Job: the piston of a gas-hydraulic cylinder that helps a robot's shoulder carry the arm's weight. Oil presses on the rod's side only, so the rod always pulls; behind the piston is air.

- Cylinder: honed steel bore of 52 mm.
- Rod: 30 mm, ending in a shoulder. Behind the shoulder follow a 24 mm spigot, 11 long, with an O-ring, and an M20 × 1.5 thread up to 35 mm from the shoulder.
- The cylinder's floor comes within 41.5 mm of the shoulder.
- Piston seal: 52 × 44 × 6.
- Pressure 165 to 282 bar in service, 330 at most.
- Stroke 228 mm at up to 0.4 m/s, millions of times; it must never unscrew.
- Yearly need: 1,500.

The piston rubs on steel at 0.4 m/s with only an oil film on its air side, so I turn it from phosphor bronze, which needs no separate guide rings. It is 36 mm long, which leaves 5.5 mm to the floor, and 51.9 mm across, 0.1 under the bore.

Oil tries to push it off the rod's shoulder, so the thread carries everything. The oil also creeps between shoulder and piston as far as the spigot's O-ring, so it presses on the whole ring from 24 to 52 mm. At 330 bar that is 33 × 1,671 mm² = 55 kN. Behind the rod's thread relief about 20 mm of M20 thread engage. They offer some 940 mm² in shear, so the bronze sees about 59 MPa.

The seal's groove, 44 mm at its root, begins 12 mm from the front face and leaves 18 mm of land behind it. The front of the bore opens to 24 mm for the rod's spigot, whose O-ring closes the way through the thread.

Two 6 mm pin holes in the rear face tighten it against the shoulder, with threadlocker in the thread. A radial M6 set screw, in threadlocker too, then bears on the rod's thread, so it can't work loose.

CAD program (FreeCAD, mm):

```python
"""Piston."""

import FreeCAD as App
import Part
from FreeCAD import Vector

X = Vector(1, 0, 0)
Z = Vector(0, 0, 1)


def set_screw_hole(tip, wall):
    """The thread of a set screw, through a wall that lies over its tip."""
    return Part.makeCylinder(6 / 2, wall + 0.5, tip + X * wall, -X)


PISTON_D = 52
PISTON_LENGTH = 36
ROD_SPIGOT = 11
PISTON_PIN_HOLES = [Part.makeCylinder(6 / 2, 8, Vector(0, y, -PISTON_LENGTH)) for y in (-18, 18)]
PISTON_LOCK = Vector(10, 0, 9 - PISTON_LENGTH)
PISTON_LOCK_HOLE = set_screw_hole(PISTON_LOCK, PISTON_D / 2 - 10)
PISTON_R = (PISTON_D - 0.1) / 2
PISTON_OUTSIDE = [(PISTON_R - 1, -PISTON_LENGTH), (PISTON_R, 1 - PISTON_LENGTH), (PISTON_R, -1), (PISTON_R - 1, 0)]
PISTON_INSIDE = [(10, -PISTON_LENGTH), (10, -ROD_SPIGOT - 1), (12, -ROD_SPIGOT - 1), (12, -0.6), (12.6, 0)]
PISTON_GROOVE = (44, -18, -12)


def spin(profile):
    """Revolves a closed outline of (radius, z)."""
    points = [Vector(r, 0, z) for r, z in profile]
    face = Part.Face(Part.makePolygon(points + points[:1]))
    return face.revolve(Vector(0, 0, 0), Z, 360)


def groove(root, z0, z1):
    return spin([(root / 2, z0), (root / 2 + 10, z0), (root / 2 + 10, z1), (root / 2, z1)])


piston = spin(PISTON_OUTSIDE + PISTON_INSIDE[::-1])
piston = piston.cut(groove(*PISTON_GROOVE))
for hole in PISTON_PIN_HOLES + [PISTON_LOCK_HOLE]:
    piston = piston.cut(hole)

result = piston.removeSplitter()
Part.show(result)
```
